Design the hold-down for a moulded disinfectant tank in a mobile robot. The tank is 240 mm wide and holds up to 13 kg of liquid.

Datum: the tops of two frame members beside it. They are 20 mm wide, their inner faces are 260 mm apart, and each has an M6 thread on its centre line. The tank's top lies 244 mm above them. Foam pads, 15 mm thick and 24 mm wide, go on its top and both flanks and should be squeezed to 10 mm, because the moulding varies by 1%.

Hose fittings on the tank's top leave a lane 32 mm wide across the middle. A shelf begins 300 mm above the datum.

Ramps and turning push the tank sideways with about 15 N, 72 mm above the datum. Expect splashes of peroxide or hypochlorous acid. 150 a year.

Splashes decide the material: stainless 304 needs no coating that a foam pad or a screw could rub through.

The shape is a flat strip bent over the tank. Its legs are 260 mm apart inside, which leaves 10 mm for the squeezed foam on each flank, and its underside lies 254 mm above the feet for the same 10 mm on top. The feet are 20 mm long, as wide as the frame members, with 6.6 mm holes in the middle.

The strip is 24 mm wide, like the pads, and leaves at least 4 mm to the hose fittings on either side. At 1.5 mm thick it has a section modulus of 9 mm³. If one leg alone took the 15 N at 72 mm, it would see 120 MPa.

Stock strip comes 20 or 25 mm wide, so 1.5 mm sheet is sheared into strips of 24 mm, which are deburred, bent four times and drilled. Beyond those straight cuts there is no outline to cut.

The model, in FreeCAD:

```python
"""Tank strap."""

import math

import FreeCAD as App
import Part
from FreeCAD import Vector

SKIN = 1.5  # thickness of the strip; every bend has an inner radius of one thickness
HEAVY = 3  # thickness of the deck under tank and frame; it also sets how far the hole cutter reaches
CLEAR = {2: 2.4, 3: 3.4, 4: 4.5, 5: 5.5, 6: 6.6, 8: 9}  # clearance holes, ISO 273
DECK_Z = 272
DECK_TOP = DECK_Z + HEAVY
SECTION = 20
FRAME_Y = 140
RIB = (220, 56, 24)
TANK = (260, 240, 240)
TANK_Z = DECK_TOP + RIB[2]
TANK_TOP = TANK_Z + TANK[2]
TANK_PAD_SET = 10
BAND_W, BAND_H = 24, TANK_TOP + TANK_PAD_SET - DECK_TOP - SECTION
X = Vector(1, 0, 0)
Z = Vector(0, 0, 1)


def shifted(points, by):
    """A polyline moved to its left, with mitred corners."""
    lefts = [X.cross((b - a).normalize()) for a, b in zip(points, points[1:])]
    pairs = zip(lefts[:1] + lefts, lefts + lefts[-1:])
    return [p + (a + b) * (by / (1 + a.dot(b))) for p, (a, b) in zip(points, pairs)]


def rounded(points, radii):
    """The edges of a polyline with an arc at each inner corner."""
    edges = []
    start = points[0]
    for a, p, b, r in zip(points, points[1:], points[2:], radii):
        u = (a - p).normalize()
        v = (b - p).normalize()
        turn = math.pi - u.getAngle(v)
        reach = r * math.tan(turn / 2)
        middle = p + (u + v).normalize() * (r / math.cos(turn / 2) - r)
        edges.append(Part.LineSegment(start, p + u * reach).toShape())
        edges.append(Part.Arc(p + u * reach, middle, p + v * reach).toShape())
        start = p + v * reach
    edges.append(Part.LineSegment(start, points[-1]).toShape())
    return edges


def section(points, t):
    """The section of a bent sheet that lies to the left of a polyline."""
    ways = [b - a for a, b in zip(points, points[1:])]
    left = [a.cross(b).x > 0 for a, b in zip(ways, ways[1:])]
    far = shifted(points, t)
    edges = rounded(points, [2 * t if turn else t for turn in left])
    edges.append(Part.LineSegment(points[-1], far[-1]).toShape())
    edges += rounded(far[::-1], [t if turn else 2 * t for turn in left[::-1]])
    edges.append(Part.LineSegment(far[0], points[0]).toShape())
    return Part.Face(Part.Wire(edges))


half = TANK[1] / 2 + TANK_PAD_SET
high = BAND_H
foot = FRAME_Y + SECTION / 2
t = SKIN
wide = BAND_W
bolt = FRAME_Y
d = 6

path = [(-foot, 0), (-half, 0), (-half, high), (half, high), (half, 0), (foot, 0)]
profile = section([Vector(-wide / 2, y, z) for y, z in path], t)
strap = profile.extrude(X * wide)

for s in (-1, 1):
    hole = Part.makeCylinder(CLEAR[d] / 2, 4 * HEAVY, Vector(0, s * bolt, -2 * HEAVY), Z)
    strap = strap.cut(hole)

result = strap
Part.show(result)
```
